- Joins the left rear leg of a parked cabinet to the cabinet's steel floor. It is the leg's only tie to that floor.
- Datum: x forward, y left from the cabinet's middle, z = 0 at the floor's underside.
- Leg: carries a flat steel strip facing inward at y = 196, from x = -252 to -237 and z = -117 to -7.
- Floor: M6 bolts at x = -205 and -160, y = 181.
- Load: a shove puts 100 N fore and aft on the leg's wheel, 370 mm below the floor.
- Room: a robot's deck passes at y = 170, and a folded leg lies outside y = 200. A roller of 20 mm diameter hangs at x = -120, y = 183.
- Guests can touch it.
- 2,000 a year.

The shove makes 37 N m at the floor, fore and aft. An upright plate takes that in its own plane, so I use an angle: a web 117 mm high, welded to the leg's strip, and a flange under the floor.

The flange is the critical spot. Levering about its front end, the rear bolt pulls with about 480 N, 12 mm from the web. Spread over some 35 mm of flange, that is about 110 MPa in 3 mm sheet. In 2 mm it would be near 245 MPa, beyond what S235 stands.

The angle runs from x = -250 to -136. It thus overlaps the strip behind and stops 6 mm short of the roller. The flange ends at y = 174, 4 mm from the passing deck, and the web's outer face at y = 196 stays clear of the folded leg.

It is laser-cut, folded once and deburred, since hands reach it, then welded and powder-coated with the legs.

Deburring isn't enough at the corners. Left square, the web's free lower corner, at x = -136 and z = -117, and the flange's two corners at y = 174 could gash a hand. So the web's corner is rounded to 10 mm and the flange's two to 5 mm, in the same laser cut.

CAD program (CadQuery, mm):

```python
"""Left gusset."""

import cadquery as cq

CLEAR = {2: 2.4, 3: 3.4, 4: 4.5, 5: 5.5, 6: 6.6, 8: 8.4}  # clearance holes
DECK_W = 340
FLOOR_Z = 399
TUBE = 25
REAR_LEG = (-244.5, 212.5)
GUSSET_X, GUSSET_Z, GUSSET_T, GUSSET_SCREWS = (-250, -136), 282, 3, [(-205, 181), (-160, 181)]
PACKER = (16, 4, 110)  # it sets a gusset in from its leg, clear of the folded front leg

y, low = REAR_LEG[1] - TUBE / 2 - PACKER[1], GUSSET_Z - FLOOR_Z
edge = DECK_W / 2 + 4

# The section of a bent sheet; the bend has an inside radius of GUSSET_T
plate = (
    cq.Workplane("YZ", origin=(GUSSET_X[0], 0, 0))
    .moveTo(y, low)
    .lineTo(y, -2 * GUSSET_T)
    .tangentArcPoint((y - 2 * GUSSET_T, 0), relative=False)
    .lineTo(edge, 0)
    .lineTo(edge, -GUSSET_T)
    .lineTo(y - 2 * GUSSET_T, -GUSSET_T)
    .tangentArcPoint((y - GUSSET_T, -2 * GUSSET_T), relative=False)
    .lineTo(y - GUSSET_T, low)
    .close()
    .extrude(GUSSET_X[1] - GUSSET_X[0])
)

# Hands reach the web's free lower corner and the flange's inner ones
plate = plate.edges("|Y and <Z and >X").fillet(10)
plate = plate.edges("|Z and <Y").fillet(5)

screws = cq.Workplane("XY").pushPoints(GUSSET_SCREWS).circle(CLEAR[6] / 2).extrude(-GUSSET_T)

result = plate.cut(screws)
```
